- Steadies a simulator's steering-wheel stand sideways, by tying it to an outrigger of the cockpit frame.
- Coordinates in mm from the floor under the cockpit's middle: x forward, y left, z up.
- Wheel stand: a level 30 mm tube along x, to be met at (332, −160, 1106).
- Outrigger: a 35 mm tube whose axis rises from (150, −506, 699) in the direction (0.31, −0.53, 0.79), straight from 31 to 440 mm along.
- Drivers haul on the wheel as they climb in: up to 800 N sideways at the stand's level tube, which this brace may have to take alone.
- Indoors, within the driver's reach.
- 80 a year.

The shortest way from the stand to the outrigger meets the outrigger squarely. That point lies 192 mm along its axis, on the straight part, and makes the brace 530 mm long between centre lines.

The brace's direction is 0.845 sideways, so 800 N at the stand puts 947 N along it. A 28 × 2 mm tube has 163 mm² of section and sees under 6 MPa, and its buckling load is far above that. I choose the size for welding: it is a little narrower than both tubes it meets, so the weld has somewhere to lie.

Both ends are coped with 0.2 mm of gap. The outrigger end is notched square. The stand's tube crosses at 77°, so that notch is skewed, and it is turned 72° from the first. The tube is S235, sawn and then notched.

The part in CadQuery (millimetres):

```python
"""Right brace."""

import cadquery as cq

DECK_Z = 699
ARM_D = 35
ARM_HALF = 123
ARM_KNEE = 513
ARM_SLOPE = 52
STAND_D = 30
STAND_WALL = 2
STAND_HALF = 160
STAND_Z = 1106
BRACE_D, BRACE_X, COPE_GAP = 28, 332, 0.2


def brace_frame(side):
    """A brace runs from the wheel stand square onto the rear tube of a front outrigger: x along it from that tube, z up that tube."""
    arm = cq.Plane(
        cq.Location((0, 0, 0), (0, 0, 1), side * 60)
        * cq.Location((ARM_KNEE, side * ARM_HALF, DECK_Z))
        * cq.Location((0, 0, 0), (0, 1, 0), 90 - ARM_SLOPE)
    )
    top, up = cq.Vector(BRACE_X, side * STAND_HALF, STAND_Z), arm.zDir
    foot = arm.origin + up * (top - arm.origin).dot(up)
    return cq.Plane(origin=foot, xDir=top - foot, normal=up), (top - foot).Length


def brace_top_axis(side):
    """The wheel stand's tube, as the brace sees it."""
    frame, _ = brace_frame(side)
    return cq.Vector(frame.xDir.x, frame.yDir.x, frame.zDir.x)


def brace(side):
    """Both ends are coped to the tubes that they meet."""
    _, length = brace_frame(side)
    arm = cq.Workplane("XY").circle(ARM_D / 2 + COPE_GAP).extrude(ARM_D, both=True)
    stand = (
        cq.Workplane(cq.Plane(origin=(length, 0, 0), normal=brace_top_axis(side)))
        .circle(STAND_D / 2 + COPE_GAP)
        .extrude(STAND_D, both=True)
    )
    return (
        cq.Workplane("YZ")
        .circle(BRACE_D / 2)
        .circle(BRACE_D / 2 - STAND_WALL)
        .extrude(length)
        .cut(arm)
        .cut(stand)
    )


result = brace(-1)
```
